The turning core of a small key lock, which swings a cam through 90 degrees. Depths count back from the underside of the housing's head.

- Housing: 13 mm bore, ending 28.6 mm back. In front, a 16.9 mm recess has its floor 3.5 mm forward and its rim 6.5 mm forward. A 0.4 mm steel cap covers the core's face.
- Five wafers, 5 × 1.2 mm, slide across at 0.5 mm back and every 3.2 mm after. Each has a spring 1.8 mm thick and 6 mm long beside it.
- Key: 2.5 × 5.6 mm, reaching 17 mm back, with a side groove 1.5 mm wide and 0.8 mm deep, centred 0.9 mm from mid-height toward the uncut edge. Blades without the groove must not enter.
- A stop washer and a cam, 5 mm together, have 7.2 mm square holes and are held by an M4 screw.
- Cam load: 230 N, 30 mm off the axis. Torque: 1 N·m.
- Spray must not pass.
- 20,000 a year.

So many slots in one small piece call for die casting, in zinc. Blades form the wafer slots, keyway and spring pockets, and a slide shapes each end. Only the M4 hole is machined.

The barrel is 12.75 mm, 0.25 mm under the bore. The wafer slots are 1.45 mm wide at the top and widen with draft, which leaves webs of 1.75 mm there and about 1.5 mm at the bottom. A rib in the key's mouth, 0.7 mm deep, stops a plain blade. The 15.4 mm head rests on the recess floor and tapers at the back so that the cap's rim can close onto it.

At the rear, a journal carries a groove for a 1.5 mm O-ring, squeezed by 18%. Behind it a 7 mm square drives washer and cam. It is 4.5 mm long, shorter than their 5 mm, so the screw clamps them to the shoulder. With no help from that clamp, the square would see 230 × 30/51 = 135 MPa, against about 220 MPa yield.

The part in CadQuery (millimetres):

```python
"""Plug."""

import math

import cadquery as cq

EDGE_R = 0.4
BORE = 13
RUN_PLAY = 0.25
DRAFT = 0.6
SQUARE = 7
SQUARE_R = 1
SQUARE_L = 4.5
TAP_D, TAP_DEPTH, TAP_DRILL, DRILL_DEPTH = 4, 10, 3.3, 12  # M4 cam screw
JOURNAL_L = 5
GLAND_W = 2
GLAND_DEPTH = 1.1
HEAD_H = 6.5
LOCK_L, END_PLAY = 28.6, 0.3  # standard 1 1/8 in body
PLUG_WAIST, PLUG_BARREL_Z = 9.5, -18.5
PLUG_HEAD_D = 15.4
PLUG_HEAD_T = 2.6
CAP_T = 0.4
CAP_R = 0.9
CRIMP, CRIMP_Z = 0.35, 1.3  # the head tapers back, and the cap's rim is closed onto it
PLUG_FACE_Z, PLUG_SHOULDER = HEAD_H - CAP_T, -LOCK_L - END_PLAY
RECESS_Z = PLUG_FACE_Z - PLUG_HEAD_T
KEY_T = 2.5
KEY_H = 5.6
KEY_PLAY = 0.2
KEY_TIP_Z = -17
WARD_W, WARD_DEPTH, WARD_Y = 1.5, 0.8, 0.9  # the key's groove, which a rib in the plug's mouth enters
WAFER_W = 5
WAFER_T = 1.2
WAFER_PLAY = 0.25
WAFER_Z = [-0.5 - 3.2 * i for i in range(5)]
POCKET = 2
POCKET_Y = -3.1
SPRING_X = (WAFER_W + WAFER_PLAY + POCKET) / 2
MOUTH_Z = WAFER_Z[0] + 1.5


def spread(length):
    """What the draft adds to a hollow's width over that length."""
    return 2 * length * math.tan(math.radians(DRAFT))


def drive_end(shoulder):
    """The rear of the plug: a journal with an O-ring groove, and the square that drives the cam."""
    radius, floor, mouth = (BORE - RUN_PLAY) / 2, GLAND_W / 2, GLAND_W / 2 + 0.1
    journal = (
        cq.Workplane("XZ", origin=(0, 0, shoulder + JOURNAL_L / 2))
        .polyline([
            (0, -JOURNAL_L / 2), (radius, -JOURNAL_L / 2),
            (radius, -mouth), (radius - GLAND_DEPTH, -floor), (radius - GLAND_DEPTH, floor), (radius, mouth),
            (radius, JOURNAL_L / 2), (0, JOURNAL_L / 2),
        ])
        .close()
        .revolve(360, (0, 0), (0, 1))
        .edges(cq.selectors.RadiusNthSelector(0))
        .fillet(EDGE_R)
    )
    square = (
        cq.Workplane("YX", origin=(0, 0, shoulder))
        .placeSketch(cq.Sketch().rect(SQUARE, SQUARE).vertices().fillet(SQUARE_R))
        .extrude(SQUARE_L, taper=DRAFT)
    )
    return journal.union(square)


def tapped_hole(shoulder):
    end = cq.Workplane("XY", origin=(0, 0, shoulder - SQUARE_L))
    thread = end.circle(TAP_D / 2).extrude(TAP_DEPTH)
    drill = end.circle(TAP_DRILL / 2).extrude(DRILL_DEPTH, combine=False)
    return thread.union(drill)


def wafer_slots():
    """A slot through the plug for each wafer, and the keyway, which is open below; the key's back bears on its roof."""
    keyway_l, roof = MOUTH_Z - KEY_TIP_Z, KEY_H / 2
    keyway_h = roof + BORE / 2
    slots = (
        cq.Workplane("ZX", origin=(0, -BORE / 2, 0))
        .pushPoints([(z, 0) for z in WAFER_Z])
        .rect(WAFER_T + WAFER_PLAY + spread(BORE), WAFER_W + WAFER_PLAY + spread(BORE))
        .extrude(BORE, taper=DRAFT)
    )
    keyway = (
        cq.Workplane("ZX", origin=(0, -BORE / 2, 0))
        .center(KEY_TIP_Z + keyway_l / 2 - 0.3, 0)
        .rect(keyway_l + spread(keyway_h), KEY_T + KEY_PLAY + spread(keyway_h))
        .extrude(keyway_h, taper=DRAFT)
    )
    return slots.union(keyway)


def spring_pockets():
    depth = BORE / 2 - POCKET_Y
    return (
        cq.Workplane("XZ", origin=(0, BORE / 2, 0))
        .pushPoints([(SPRING_X - WAFER_PLAY / 2, z) for z in WAFER_Z])
        .rect(POCKET + WAFER_PLAY + spread(depth), POCKET + spread(depth))
        .extrude(depth, taper=DRAFT)
    )


def key_mouth():
    """It guides the key as far as the first wafer, and its ward keeps out a plain blade."""
    x, y = (KEY_T + KEY_PLAY) / 2, (KEY_H + KEY_PLAY) / 2
    ward_x, ward_half = -x + WARD_DEPTH - KEY_PLAY / 2, WARD_W / 2 - KEY_PLAY
    return (
        cq.Workplane("XY", origin=(0, 0, MOUTH_Z - 0.5))
        .polyline([
            (-x, -y), (x, -y), (x, y), (-x, y),
            (-x, WARD_Y + ward_half), (ward_x, WARD_Y + ward_half),
            (ward_x, WARD_Y - ward_half), (-x, WARD_Y - ward_half),
        ])
        .close()
        .extrude(HEAD_H, taper=-DRAFT)
    )


def plug_head(skin=0, crimp=CRIMP):
    """The plug's head with a skin of that thickness over it; z = 0 is the plug's face."""
    radius = PLUG_HEAD_D / 2 + skin
    return (
        cq.Workplane("XZ")
        .polyline([(0, -PLUG_HEAD_T), (radius - crimp, -PLUG_HEAD_T), (radius, -CRIMP_Z), (radius, skin), (0, skin)])
        .close()
        .revolve(360, (0, 0), (0, 1))
        .edges(">Z")
        .fillet(CAP_R + skin)
    )


radius, journal = (BORE - RUN_PLAY) / 2, PLUG_SHOULDER + JOURNAL_L
plug = (
    cq.Workplane("XZ")
    .polyline([
        (0, journal), (radius, journal), (PLUG_WAIST / 2, journal + 1), (PLUG_WAIST / 2, PLUG_BARREL_Z - 1),
        (radius, PLUG_BARREL_Z), (radius, RECESS_Z), (0, RECESS_Z),
    ])
    .close()
    .revolve(360, (0, 0), (0, 1))
    .union(plug_head().translate((0, 0, PLUG_FACE_Z)))
    .union(drive_end(PLUG_SHOULDER))
)
for hollow in wafer_slots(), spring_pockets(), key_mouth(), tapped_hole(PLUG_SHOULDER):
    plug = plug.cut(hollow)

result = plug
```
